Two people draw a rack unit of up to 45 kg forward by a grip at each side of its face, with 400 N in all, so each grip sees 200 N forward and may also be lifted with 180 N. The grip stands upright on a flat steel face 5.5 mm thick, which has two 4.5 mm clearance holes 75 mm apart, one above the other, open to a screwdriver from behind. It is handled indoors with bare hands, may stand out up to 90 mm, and is needed 2,000 times a year.

A plain bent rod does this job without a mould or a weld. I use 8 mm stainless steel 304, bent twice and polished; it needs no coating that hands would wear off.

The feet are 75 mm apart to suit the holes, which leaves 67 mm inside for the fingers. The grip's axis stands 40 mm out, so there is 36 mm between rod and face.

With 200 N at mid-span and no help from the feet, the rod sees 200 × 75 / 4 = 3,750 N mm. Over a section modulus of 50 mm³ that is 75 MPa. Lifting puts 90 N on each leg, at most 90 × 40 / 47 = 77 MPa at the drilled foot. Both are well below the steel's yield point.

Each foot has an M4 thread 12 mm deep, so the screws come from behind and none shows. The bends, 12 mm in radius at the axis, begin 28 mm from the foot, well beyond the thread.

CAD program (OpenSCAD, mm):

```openscad
// Handle.

$fn = 96;

HANDLE_D = 8;
HANDLE_SPAN = 75;
HANDLE_REACH = 40;
HANDLE_BEND = 12;
HANDLE_TAP = 12;
HANDLE_TAP_D = 4;

eps = 0.01;
end = HANDLE_SPAN / 2;

// A cylinder from the face at y, towards the front.
module forward(d, depth, y = 0) {
    translate([0, y, end])
        rotate([90, 0, 0])
            cylinder(d = d, h = depth);
}

// The quarter turn between the upper leg and the grip.
module bend() {
    translate([0, HANDLE_BEND - HANDLE_REACH, end - HANDLE_BEND])
        rotate([90, 0, 90])
            rotate([0, 0, 90])
                rotate_extrude(angle = 90)
                    translate([HANDLE_BEND, 0])
                        circle(d = HANDLE_D);
}

module handle() {
    difference() {
        union() {
            translate([0, -HANDLE_REACH, 0])
                cylinder(d = HANDLE_D, h = HANDLE_SPAN - 2 * HANDLE_BEND + 2 * eps, center = true);
            for (side = [0, 1])
                mirror([0, 0, side]) {
                    forward(HANDLE_D, HANDLE_REACH - HANDLE_BEND + eps);
                    bend();
                }
        }
        // Tapped holes in both ends
        for (side = [0, 1])
            mirror([0, 0, side])
                forward(HANDLE_TAP_D, HANDLE_TAP + eps, eps);
    }
}

handle();
```
